- It holds a gearmotor beside an indexing gearbox, so that a toothed belt can join their parallel shafts.
- Datum: the gearbox's input shaft on its flat side face; x points to the motor.
- Gearbox: 16 mm shaft; M8 threads at (±35, ±38).
- Gearmotor: 90 mm square flange, pilot 34 across and 5 high, four M6 threads on a 104 mm circle at 45°. It weighs 5 kg and lies on the gearbox's side of the plate.
- The belt sets 140 mm between the shafts and must be tensioned by moving the motor a few millimetres.
- Belt plane 22 mm from the gearbox face; pull up to 1 kN.
- A belt guard stands on two M4 studs at x 55 and 85, y 0.
- Indoor use, 60 a year.

A flat plate does the whole job, because both machines bolt to the same plane. It is laser-cut from 8 mm S235, 242 × 100 mm, then tapped and zinc plated.

The belt pulls 18 mm off the plate's mid-plane: 1 kN × 18 mm = 18 N m. The weakest section runs through the pilot's slot: (100 − 36) × 8²/6 = 683 mm³, which gives about 26 MPa.

All the motor's openings are slots along x with 8 mm of travel, so the motor moves 4 mm either way to tension the belt. The pilot's slot is 36 mm wide. The pilot, 5 mm high, stays within the plate's thickness. A 30 mm hole clears the gearbox shaft. Two M4 threads between the shafts take the guard's studs, where the belt's two spans leave room.

The model, in CadQuery:

```python
"""Drive plate."""

import math
import cadquery as cq

CLEARANCE = {3: 3.4, 4: 4.5, 5: 5.5, 6: 6.6, 8: 9}


def corners(x, y):
    return [(sx * x, sy * y) for sx in (1, -1) for sy in (1, -1)]


def polar(radius, angle, centre=(0, 0)):
    return centre[0] + radius * math.cos(math.radians(angle)), centre[1] + radius * math.sin(math.radians(angle))


def circle(diameter, count, start=0, centre=(0, 0)):
    return [polar(diameter / 2, start + 360 * k / count, centre) for k in range(count)]


def pitch_diameter(teeth, pitch=3):
    return teeth * pitch / math.pi


def belt_centres(length, teeth_a, teeth_b, pitch=3):
    """The distance between two pulleys that a stock belt of that length gives."""
    free = length - (teeth_a + teeth_b) * pitch / 2
    step = pitch_diameter(teeth_a - teeth_b, pitch)
    return round((free + math.sqrt(free**2 - 2 * step**2)) / 4, 2)


DRIVE_PLATE_T, DRIVE_PLATE_SCREWS = 8, corners(35, 38)
TABLE_TEETH = 36
TABLE_BELT = 460
TABLE_CENTRES = belt_centres(TABLE_BELT, TABLE_TEETH, TABLE_TEETH, 5)
GEARMOTOR_SCREWS = circle(104, 4, 45, (TABLE_CENTRES, 0))
GUARD_PILLARS = [(55, 0), (85, 0)]

plate = (
    cq.Workplane("XY", origin=(TABLE_CENTRES / 2 + 3, 0, 0))
    .box(TABLE_CENTRES + 102, 100, DRIVE_PLATE_T, centered=(True, True, False))
    .edges("|Z")
    .fillet(8)
    .faces(">Z")
    .workplane(origin=(0, 0, 0))
    .hole(2 * 15)
    .pushPoints(DRIVE_PLATE_SCREWS)
    .hole(CLEARANCE[8])
    # the slots tension the belt
    .pushPoints([(TABLE_CENTRES, 0)])
    .slot2D(8 + 36, 36)
    .cutThruAll()
    .pushPoints(GEARMOTOR_SCREWS)
    .slot2D(8 + CLEARANCE[6], CLEARANCE[6])
    .cutThruAll()
    .pushPoints(GUARD_PILLARS)
    .hole(4)
)

result = plate
```
